Oxygen leaves a test station's pressure regulator at up to 25 NL/min and must reach the outlet fitting at the cabinet's left end; the line runs near atmospheric pressure but has to stand 40 bar if the outlet is shut. Both fittings take 10 mm tube and face backward (+y): from the tube's seat in the regulator's fitting as datum, the outlet's seat is at x -1292, y +65, at the same height, each nut covers the first 12 mm, and a clamp holds the tube at x -930, y +165. Vessels between the ends reach back to y +90, the tube must come off without moving either fitting, and 40 are made a year on a bender with a 25 mm former.

Since both fittings face backward, a flat U does the job: 165 back, 1292 across and 100 forward again. With its nuts undone, and the clamp and its support out of the way, it draws off both seats in one straight pull.

The long leg runs at y +165, on the clamp's axis and 70 clear of the vessels. Two 90° bends of radius 25 suit the one former. They leave 140 and 75 of straight tube at the ends, so the nuts slide back freely and the ferrules grip round tube.

I choose 316L, 10 x 1, degreased for oxygen and passivated. At 40 bar the hoop stress is only 4 x 8 / 2 = 16 MPa. Through the 8 mm bore, 25 L/min moves at 8.3 m/s. The clamp leaves 930 unsupported toward the regulator, so vibration there should be checked on the first station.

CAD program (build123d, mm):

```python
"""Oxygen outlet tube."""

from math import cos, radians, sin
from typing import NamedTuple
from build123d import *

X, Y, Z, ORIGIN = Vector(1, 0, 0), Vector(0, 1, 0), Vector(0, 0, 1), Vector(0, 0, 0)


def polar(radius, angle):
    return Vector(radius * cos(radians(angle)), radius * sin(radians(angle)))


DEPTH = 1300
BASE_Z = 150
BAY_X = 1550  # face of the bay wall
MID_Y = DEPTH / 2
SHEET = 1.5
PLATE = 3
SKIN = 20  # from the outer faces to the frame
TUBE = 40
SERVICE_X = SKIN + 5
PORT_PITCH, PORT_Z, TAP_Z = 180, 1405, 1590
HYDROGEN_Y, FEED_Y, RETURN_Y = PORT_YS = (MID_Y - PORT_PITCH, MID_Y, MID_Y + PORT_PITCH)
G14, G34, G112 = 13.16, 26.44, 47.8  # ISO 228 G1/4, G3/4 and G1 1/2
GAS, WATER = 10, 20  # tube diameters
TUBE_WALLS, BEND_RADIUS = {GAS: 1, WATER: 1.5}, {GAS: 25, WATER: 50}
FERRULE = {GAS: (19, 18, 30), WATER: (32, 24, 42)}  # across flats, tube's seat and nut's end from the port's face
ELBOW_RISE, ELBOW_SEAT = 20, 20
RELIEF_RISE, BRANCH_REACH, BRANCH_AT = 35, 18, 40
INLINE = {  # face to face
    "Check valve": 45, "Solenoid valve": 55, "Needle valve": 50, "Gas filter": 60, "Sample regulator": 55, "Sample orifice": 30, "Conductivity cell": 60, "Bursting disc": 40,
    "Swivel adapter": 35, "Run tee": 65, "Fail-open valve": 85, "Letdown orifice": 30,
}
PANEL_Y = 540
STANDOFF = 110
PLANT_Y = PANEL_Y + STANDOFF
VALVE_STANDOFF = 45
VALVE_Y = PANEL_Y + VALVE_STANDOFF
LARGE, MEDIUM, SMALL = (168, 4), (114.3, 3), (88.9, 3)  # shell pipes
HEAD_T = 20
NOZZLE_OUT = 15
NOZZLE_DROP = 70
FLANGE_T = 18
HEADS = {  # pipe, thread in the middle, radius and angles of the G1/4 ports round it; at 45 they leave 68 for a spanner on a G3/4 fitting
    "Large top head": (LARGE, G34, 55, (0, 72, 144, 216, 288)),
    "Large bottom head": (LARGE, G34, 55, (0, 180)),
    "Medium top head": (MEDIUM, G34, 45, (0, 180, 270)),
    "Medium bottom head": (MEDIUM, G34, 45, (90, 270)),
    "Medium drain head": (MEDIUM, G14, 0, ()),
    "Heater head": (MEDIUM, G112, 0, ()),
    "Small top head": (SMALL, None, 24, (30, 150, 270)),
    "Oxygen pot head": (SMALL, None, 28, (45, 135, 225, 315)),
    "Small bottom head": (SMALL, G14, 0, ()),
}
ENDS = HEADS | {"Cooler head": (MEDIUM, G34, 45, (90, 180)), "Condenser head": (SMALL, None, 33, (30, 150, 270))}  # and the tops of the bought coolers: the first two ports are the coolant's
SHELLS = {"Large shell": (LARGE, 620), "Nozzle shell": (MEDIUM, 500), "Medium shell": (MEDIUM, 500), "Small shell": (SMALL, 250)}


class Vessel(NamedTuple):
    foot: Vector  # middle of its bottom face
    shell: str
    bottom: str
    top: str
    nozzle: Vector = None
    unit: str = None  # the bought piece, if the maker doesn't weld it

    @property
    def height(self):
        return SHELLS[self.shell][1] + 2 * HEAD_T + FLANGE_T * (self.top == "Cartridge lid")


POT, CARTRIDGE = ("Small shell", "Small bottom head", "Small top head"), ("Medium shell", "Medium drain head", "Cartridge lid")
SAMPLE_COOLER = ("Small shell", "Small bottom head", "Condenser head", None, "Sample cooler")
VESSELS = {
    "oxygen separator": Vessel(Vector(880, PLANT_Y, 700), "Large shell", "Large bottom head", "Large top head", X),
    "hydrogen separator": Vessel(Vector(660, PLANT_Y, 820), "Nozzle shell", "Medium drain head", "Medium top head", -Y),
    "cooler": Vessel(Vector(1090, PLANT_Y, 480), "Medium shell", "Medium bottom head", "Cooler head", unit="Loop cooler"),
    "heater": Vessel(Vector(1250, PLANT_Y, 480), "Nozzle shell", "Medium bottom head", "Heater head", X),
    "oxygen condenser": Vessel(Vector(1030, PLANT_Y, 1500), *SAMPLE_COOLER),
    "hydrogen condenser": Vessel(Vector(510, PLANT_Y, 1500), *SAMPLE_COOLER),
    "resin cooler": Vessel(Vector(735, PLANT_Y, 380), *SAMPLE_COOLER),
    "oxygen pot": Vessel(Vector(1160, PLANT_Y, 1500), *POT[:2], "Oxygen pot head"),
    "hydrogen pot": Vessel(Vector(380, PLANT_Y, 1500), *POT),
    "drain pot": Vessel(Vector(520, PLANT_Y, 400), *POT),
    "dryer": Vessel(Vector(230, 1100, 925), *CARTRIDGE),  # like the resin bed, just inside the rear doors with room over its lid
    "resin bed": Vessel(Vector(1250, 1050, 400), *CARTRIDGE),
}
CONTROL_VALVES = {"oxygen valve": Vector(1320, VALVE_Y, 1560), "hydrogen valve": Vector(450, VALVE_Y, 900), "coolant valve": Vector(330, VALVE_Y, 520)}
VALVE_HALF = 35
GAS_METER_AT, GAS_METER_HALF = Vector(265, VALVE_Y, 970), 45
ANALYSER_AT = Vector(770, VALVE_Y, 1680)
ANALYSER = (200, 160)
ANALYSER_PORTS = 50
PUMP_PLATE_T = 8
PUMP_FLOOR_Z = BASE_Z + 2 * TUBE + PUMP_PLATE_T
PUMP_HEIGHT, PUMP_OUTLET = 100, Vector(0, 30, 90)
PUMP_AT = Vector(VESSELS["oxygen separator"].foot.X, 790, PUMP_FLOOR_Z + PUMP_HEIGHT)  # middle of the suction face
DOSER_HEIGHT = 135
DOSER_HEAD = 50
DOSER_AT = Vector(640, 1090, PUMP_FLOOR_Z + DOSER_HEIGHT)  # middle of the make-up pump's head
TANK_AT = Vector(340, 980, PUMP_FLOOR_Z)
TANK = (280, 300, 442)
TANK_LID_T = 5
TANK_FILL = Vector(-80, -100)
TANK_OVERFLOW = Vector(-80, 20)
TANK_OUTLET_Z = 290
TANK_TOP = TANK_AT + Z * (PLATE + TANK[2] + TANK_LID_T)
WATER_METER_AT, WATER_METER_LENGTH, STACK_CHECK_X, STACK_CHECK_LENGTH = Vector(1430, FEED_Y, 1090), 80, 1400, 30
FEED_TEE_AT, PROBE_TEE_LENGTH = Vector(WATER_METER_AT.X, FEED_Y, 1260), 40  # the tees take the stack's inlet and outlet temperatures
RETURN_TEE_AT = Vector(STACK_CHECK_X + (STACK_CHECK_LENGTH - PROBE_TEE_LENGTH) / 2, RETURN_Y, PORT_Z)
RETURN_JOG_X, SERVICE_BODY, TAP_BODY = 1080, 35, 20
SERVICES = {
    "drain": 325, "cooling water out": 450, "cooling water in": 520, "chilled water out": 610, "tank overflow": TANK_TOP.Z + ELBOW_RISE, "drain pot vent": 780, "pure water in": 840,
    "hydrogen out": GAS_METER_AT.Z, "hydrogen condensate": 1110, "hydrogen relief": 1160, "oxygen condensate": 1210, "burst vent": 1255, "oxygen vent": 1325, "oxygen relief": 1380, "hydrogen vent": 1435,
    "anode nitrogen": 1510, "oxygen out": 1560, "sample vent": 1680, "cathode nitrogen": 1758, "chilled water in": 1810,
}


class Port(NamedTuple):
    face: Vector
    way: Vector
    inline: tuple = ()  # valves and the like, screwed one into the other
    side: Vector = None  # the way their coils and knobs point

    @property
    def mouth(self):
        return self.face + self.way * sum(INLINE[name] for name in self.inline)

    @property
    def branch(self):
        """The side port's face, where the last unit is a run tee."""
        return self.mouth + self.way * (BRANCH_AT - INLINE["Run tee"]) + self.side * BRANCH_REACH


def top(name, angle=None, *inline, side=-X):
    vessel = VESSELS[name]
    return Port(vessel.foot + Z * vessel.height + (ORIGIN if angle is None else polar(ENDS[vessel.top][2], angle)), Z, inline, side)


def bottom(name, angle=None, *inline, side=-X):
    vessel = VESSELS[name]
    return Port(vessel.foot + (ORIGIN if angle is None else polar(HEADS[vessel.bottom][2], angle)), -Z, inline, side)


def nozzle(name):
    vessel = VESSELS[name]
    (d, _), length = SHELLS[vessel.shell]
    return Port(vessel.foot + Z * (HEAD_T + length - NOZZLE_DROP) + vessel.nozzle * (d / 2 + NOZZLE_OUT), vessel.nozzle)


def service(name):
    return Port(Vector(SERVICE_X + PLATE + SERVICE_BODY, PLANT_Y, SERVICES[name]), X)


def valve(name, way):
    return Port(CONTROL_VALVES[name] + way * VALVE_HALF, way)


def relief_seat(name):
    return top(name, 0, "Swivel adapter", "Run tee", side=Y)


def relief(name):
    return Port(relief_seat(name).mouth + Z * RELIEF_RISE + Y * BRANCH_REACH, Y)


def vent(gas):
    """On the tee under the relief valve. The metering screws are locked at orifices of 0.5 for the 8 L of hydrogen and 1 for the 9 L of oxygen:
    both fall from 40 bar to 3 in three minutes, within 2 bar of each other."""
    return Port(relief_seat(f"{gas} separator").branch, Y, ("Fail-open valve",), X if gas == "oxygen" else -X)


def pot_drain(name, side):
    """The needle valve throttles it; the solenoid opens for a set time when the level switch is wet, and leaves a water seal."""
    return bottom(name, None, "Needle valve", "Solenoid valve", side=side)


PURGE = ("Check valve", "Fail-open valve")
CATHODE_TAP = Port(Vector(BAY_X - SHEET - TAP_BODY, HYDROGEN_Y, TAP_Z), -X, ("Run tee",), Z)
CATHODE_PURGE = Port(CATHODE_TAP.branch, Z, PURGE, -X)
ANODE_PURGE = top("oxygen separator", 216, *PURGE, side=polar(1, 195))
SIDE_STREAM = bottom("cooler", 90, "Swivel adapter", "Needle valve", "Conductivity cell")
HYDROGEN_TEES = {probe: valve("hydrogen valve", way)._replace(inline=("Run tee",), side=Z) for probe, way in (("Dew point probe", X), ("Oxygen probe", -X))}


def analyser(side):
    return Port(ANALYSER_AT + Vector(side * ANALYSER_PORTS, 0, ANALYSER[1] / 2), Z)


JUMPERS = {
    "Discharge tube": (WATER, Port(PUMP_AT + PUMP_OUTLET, Z), top("cooler"), Z, 1160, ()),
    "Crossover tube": (WATER, bottom("cooler"), bottom("heater"), -Z, 360, ()),
    "Oxygen pot tube": (GAS, top("oxygen condenser", 270), top("oxygen pot", 135), Z, 1865, ()),
    "Hydrogen pot tube": (GAS, top("hydrogen condenser", 270), top("hydrogen pot", 270), Z, 1865, ()),
    "Dryer inlet tube": (GAS, top("hydrogen pot", 150), top("dryer"), Z, 1915, ()),
    "Chilled link tube": (GAS, top("hydrogen condenser", 30), top("oxygen condenser", 150), Z, 1865, ()),
    "Sample tube": (GAS, top("oxygen pot", 225, "Sample regulator", "Sample orifice", side=-Y), analyser(1), Z, 1940, ()),
    "Gas meter tube": (GAS, HYDROGEN_TEES["Oxygen probe"], Port(GAS_METER_AT + X * GAS_METER_HALF, X), Y, 660, ()),
    "Dry gas tube": (GAS, bottom("dryer", None, "Gas filter"), HYDROGEN_TEES["Dew point probe"], Y, 1170, ()),
    "Hydrogen outlet tube": (GAS, Port(GAS_METER_AT - X * GAS_METER_HALF, -X), service("hydrogen out"), Y, 740, ()),
    "Oxygen valve tube": (GAS, top("oxygen pot", 45), valve("oxygen valve", -X), Y, 740, ((1265, 1810),)),
    "Letdown tube": (GAS, bottom("hydrogen separator", None, "Solenoid valve", "Letdown orifice"), top("drain pot", 30), Y, 740, ()),
    "Pot vent tube": (GAS, top("drain pot", 150), service("drain pot vent"), Y, 740, ((top("drain pot", 150).face.X, SERVICES["drain pot vent"]),)),
    "Drain tube": (GAS, bottom("drain pot", None, "Solenoid valve", side=X), service("drain"), Y, 740, ()),
    "Coolant inlet tube": (GAS, service("cooling water in"), valve("coolant valve", -X), Y, 740, ()),
    "Hydrogen condensate tube": (GAS, pot_drain("hydrogen pot", X), service("hydrogen condensate"), Y, 740, ((bottom("hydrogen pot").face.X, SERVICES["hydrogen condensate"]),)),
    "Oxygen condensate tube": (GAS, pot_drain("oxygen pot", -X), service("oxygen condensate"), Y, 770, ((bottom("oxygen pot").face.X, SERVICES["oxygen condensate"]),)),
    "Coolant feed tube": (GAS, valve("coolant valve", X), top("cooler", 180), Y, 770, ((top("cooler", 180).face.X, SERVICES["cooling water in"]),)),
    "Coolant return tube": (GAS, top("cooler", 90), service("cooling water out"), Y, 770, ((top("cooler", 90).face.X, SERVICES["cooling water out"]),)),
    "Oxygen outlet tube": (GAS, valve("oxygen valve", X), service("oxygen out"), Y, 770, ()),
    "Sample vent tube": (GAS, analyser(-1), service("sample vent"), Y, 770, ((analyser(-1).face.X, SERVICES["sample vent"]),)),
    "Chilled feed tube": (GAS, service("chilled water in"), top("hydrogen condenser", 150), Y, 770, ()),
    "Side stream tube": (GAS, SIDE_STREAM, bottom("resin cooler"), Y, 770, ((SIDE_STREAM.face.X, 410),)),
    "Chilled return tube": (GAS, top("resin cooler", 150), service("chilled water out"), Y, 770, ((top("resin cooler", 150).face.X, SERVICES["chilled water out"]),)),
    "Oxygen riser tube": (GAS, top("oxygen separator", 72), bottom("oxygen condenser"), Y, 790, ()),
    "Hydrogen riser tube": (GAS, top("hydrogen separator", 180), bottom("hydrogen condenser"), Y, 790, ()),
    "Hydrogen vent tube": (GAS, vent("hydrogen"), service("hydrogen vent"), Y, 820, ()),
    "Oxygen vent tube": (GAS, vent("oxygen"), service("oxygen vent"), Y, 820, ((vent("oxygen").face.X, SERVICES["oxygen vent"]),)),
    "Nitrogen tube": (GAS, service("anode nitrogen"), ANODE_PURGE, Y, 820, ()),
    "Purge link tube": (GAS, service("cathode nitrogen"), CATHODE_PURGE, Y, 820, ()),
    "Burst vent tube": (GAS, top("oxygen separator", 144, "Bursting disc"), service("burst vent"), Y, 850, ((top("oxygen separator", 144).face.X, SERVICES["burst vent"]),)),
    "Hydrogen relief tube": (GAS, relief("hydrogen separator"), service("hydrogen relief"), Y, 880, ((relief("hydrogen separator").face.X, SERVICES["hydrogen relief"]),)),
    "Oxygen relief tube": (GAS, relief("oxygen separator"), service("oxygen relief"), Y, 910, ((relief("oxygen separator").face.X, SERVICES["oxygen relief"]),)),
    "Tank fill tube": (GAS, service("pure water in"), Port(TANK_TOP + TANK_FILL, Z, ("Solenoid valve",), X), Y, 960, (((TANK_AT + TANK_FILL).X, SERVICES["pure water in"]),)),
    "Overflow tube": (GAS, Port(TANK_TOP + TANK_OVERFLOW, Z), service("tank overflow"), Y, 1090, ()),
    "Chilled drop tube": (GAS, top("oxygen condenser", 30), top("resin cooler", 30), Y, 940, ((top("resin cooler", 30).face.X, 1515),)),
    "Resin feed tube": (GAS, top("resin cooler", 270, "Swivel adapter"), top("resin bed"), Y, 1140, ((top("resin cooler").face.X, top("resin bed").face.Z + ELBOW_RISE),)),
    "Resin return tube": (GAS, bottom("resin bed", None, "Conductivity cell", side=X), bottom("oxygen separator", 0), Y, 1170, ((1050, 320), (1050, 680))),
    "Tank outlet tube": (GAS, Port(Vector(TANK_AT.X + TANK[0] / 2 + NOZZLE_OUT, DOSER_AT.Y, TANK_OUTLET_Z), X), Port(DOSER_AT - Z * DOSER_HEAD, -Z), Y, 1170, ()),
    "Makeup tube": (GAS, Port(DOSER_AT + Z * DOSER_HEAD, Z), bottom("oxygen separator", 180, "Check valve"), Y, 1170, ((DOSER_AT.X, 635),)),
}


def seat(port, d, way=None):
    """Where a tube ends in the fitting on that port: a straight connector, or an elbow if it leaves another way."""
    return port.mouth + port.way * FERRULE[d][1] if way in (None, port.way) else port.mouth + port.way * ELBOW_RISE + way * ELBOW_SEAT


def jumper_path(d, start, end, way, level, bends):
    a, b = seat(start, d, way), seat(end, d, way)
    if way == Y:
        return [a, *(Vector(x, level, z) for x, z in ((a.X, a.Z), *bends, (b.X, b.Z))), b]
    return [a, Vector(a.X, a.Y, level), Vector(b.X, b.Y, level), b]


def main_paths():
    """The 20 mm tubes that take the next unit on their free end."""
    inner = FERRULE[WATER][1]
    wall_x, meter, check = BAY_X - SHEET - inner, Z * (WATER_METER_LENGTH / 2 + inner), STACK_CHECK_LENGTH / 2 + inner
    tee = PROBE_TEE_LENGTH / 2 + inner
    hot, wet, gas = (seat(nozzle(name), WATER) for name in ("heater", "oxygen separator", "hydrogen separator"))
    paths = {
        "Suction tube": [seat(bottom("oxygen separator"), WATER), (PUMP_AT.X, PLANT_Y, PUMP_AT.Z), PUMP_AT - Y * inner],
        "Heater outlet tube": [hot, (WATER_METER_AT.X, FEED_Y, hot.Z), WATER_METER_AT - meter],
        "Meter link tube": [WATER_METER_AT + meter, FEED_TEE_AT - Z * tee],
        "Stack feed tube": [FEED_TEE_AT + Z * tee, (FEED_TEE_AT.X, FEED_Y, PORT_Z), (wall_x, FEED_Y, PORT_Z)],
        "Stack return tube": [wet, (RETURN_JOG_X, wet.Y, wet.Z), (RETURN_JOG_X, RETURN_Y, PORT_Z), RETURN_TEE_AT - X * tee],
        "Wet hydrogen tube": [gas, (gas.X, HYDROGEN_Y, gas.Z), (gas.X + 80, HYDROGEN_Y, PORT_Z), (STACK_CHECK_X - check, HYDROGEN_Y, PORT_Z)],
        "Port tube": [(STACK_CHECK_X + check, HYDROGEN_Y, PORT_Z), (wall_x, HYDROGEN_Y, PORT_Z)],  # a second one follows the return line's tee
    }
    return {name: (WATER, [Vector(p) for p in path]) for name, path in paths.items()}


TUBES = main_paths() | {name: (row[0], jumper_path(*row)) for name, row in JUMPERS.items()}  # diameter and corners of the centre line


def plane_at(origin, way=Z, x=None):
    """The plane at origin that faces that way; on an upright one, y is up."""
    if x is None:
        x = X if abs(way.Z) > 0.99 else Z.cross(way)
    return Plane(Vector(origin), x_dir=x, z_dir=way)


def swept_tube(path, d):
    with BuildPart() as tube:
        with BuildSketch(plane_at(path @ 0, path % 0)):
            Circle(d / 2)
            Circle(d / 2 - TUBE_WALLS[d], mode=Mode.SUBTRACT)
        sweep(path=path)
    return tube.part


name = "Oxygen outlet tube"

d, points = TUBES[name]
points = [p - points[0] for p in points]
with BuildLine() as path:
    if len(points) > 2:
        FilletPolyline(*points, radius=BEND_RADIUS[d])
    else:
        Line(*points)

result = swept_tube(path.wire(), d)
```
